- Holds the 23 kg battery of a mobile cleaning machine between two steel side walls.
- Battery: 190 mm fore and aft, 430 across, 165 high. Datum: its middle and its underside.
- It slides in from the right. At its right end it has a steel ear, 3 thick, that runs 27 past its rear side. Two 6.6 mm holes in the ear lie 17 past that side, 17 and 39 up. M6 screws go through them from the right into square weld nuts on the tray.
- The walls are 3 thick, with outer faces 532 apart. Each has a window from 104 ahead of the battery's middle to 128 behind it, 174 high; the tray may rest on both sills.
- Loads: the battery's weight, three times over on door sills.
- One per machine, 400 a year, indoors, in a dry bay.

The tray has to bridge 526 mm between the walls and fit with the battery in a window 174 high, so the floor must be thin. I use 2 mm S235 and get the stiffness from upturned edges: 28 high in front, 52 behind. A 130 × 370 opening leaves a 35 mm strip along each edge. Half the battery's weight bends a strip with about 8.8 N m. Flat, it would see some 375 MPa and yield; with the 28 mm lip it sees about 21, and 63 on a sill. The highest stress is at the right end, where the rear wall stops 52 short of the side wall. There a quarter of the weight, 56 N, bends the flat floor with 2.9 N m. Spread over half the floor's width, 96 mm, that is about 46 MPa, and 138 on a sill, still below the steel's 235.

The lips leave the battery 3 mm fore and aft. At the left end a bent tongue, 80 wide, stands 3 mm clear of it, as a second stop should the tab at the right give way. At the right the rear wall turns outward into a tab with two 6.6 mm holes, which the battery's ear meets face to face.

Apart from the two nuts, which are welded behind the tab, it is all laser cutting and bending, with no tool to pay for. Welded to both sills, the tray also ties the walls together, and it is powder-coated with them.

The model, in CadQuery:

```python
"""Battery tray. It lies on the sills of both side frames. The battery slides in from the right until its ear meets the tab, and is screwed there; the tongue at the left stands 3 clear of it.
x runs to the rear, y to the right and z up. The middle of the battery's underside lies at (62, 0, 327)."""

import math
import cadquery as cq

WALL = 4  # thickness of the machine's ABS covers, outside the side frames
HALF = 270  # half the width of the upper body
SHEET = 3
THIN = 2
INNER = HALF - WALL  # the side frames lie against the covers
BATTERY_WINDOW = (-42, 190, 325, 499)
CLEAR_HOLE = {3: 3.4, 4: 4.5, 5: 5.5, 6: 6.6, 8: 9}  # ISO 273
BATTERY, BATTERY_X, BATTERY_Z = (190, 430, 165), 62, BATTERY_WINDOW[2] + THIN
BATTERY_EAR, BATTERY_SCREWS = (27, 3, 48), ((174, 344), (174, 366))  # at its right end: length, thickness, height; x and z


def bent(plane, start, end, corner, width, height, t):
    """A sheet with one bend, drawn out along the plane's normal from start to end.
    Its legs run from the outer corner by width and height, which may be negative; the bend has an inside radius of t."""
    x, y = corner
    a, b = math.copysign(t, width), math.copysign(t, height)
    outer, inner = 2 - math.sqrt(2), 2 - math.sqrt(0.5)  # middles of the arcs, in thicknesses from the corner
    return (
        cq.Workplane(plane)
        .workplane(offset=start)
        .moveTo(x + width, y)
        .lineTo(x + 2 * a, y)
        .threePointArc((x + outer * a, y + outer * b), (x, y + 2 * b))
        .lineTo(x, y + height)
        .lineTo(x + a, y + height)
        .lineTo(x + a, y + 2 * b)
        .threePointArc((x + inner * a, y + inner * b), (x + 2 * a, y + b))
        .lineTo(x + width, y + b)
        .close()
        .extrude(end - start)
    )


half, low, end = BATTERY[0] / 2 + 3 + THIN, BATTERY_Z - THIN, BATTERY[1] / 2
front, rear, top = BATTERY_X - half, BATTERY_X + half, BATTERY_Z + BATTERY_EAR[2] + 2

# floor, with its window and the notch for the tongue
floor = cq.Workplane("XY", origin=(BATTERY_X, 0, low))
window = floor.rect(BATTERY[0] - 60, BATTERY[1] - 60).extrude(THIN).edges("|Z").fillet(20)
notch = floor.center(0, -INNER).rect(86, 2 * (INNER - end)).extrude(THIN)
tray = floor.rect(2 * half - 4 * THIN, 2 * INNER).extrude(THIN).cut(window).cut(notch)

# front and rear flanges; their feet run into the floor
tray = tray.union(bent("XZ", SHEET - INNER, INNER - SHEET, (front, low), 3 * THIN, 28, THIN))
tray = tray.union(bent("XZ", 2 * THIN - end, INNER - SHEET, (rear, low), -3 * THIN, top - low, THIN))

# tab for the battery's ear
tab_x = rear - THIN
tray = tray.union(bent("XY", low + 4 * THIN, top, (tab_x, end), BATTERY_SCREWS[0][0] + 10 - tab_x, -3 * THIN, THIN))

# tongue at the left
tray = tray.union(bent("YZ", BATTERY_X - 40, BATTERY_X + 40, (-end - 3 - THIN, low), 3 + THIN, 20, THIN))

# screw holes in the tab
holes = cq.Workplane("XZ", origin=(0, end, 0)).pushPoints(BATTERY_SCREWS).circle(CLEAR_HOLE[6] / 2).extrude(THIN)
result = tray.cut(holes)
```
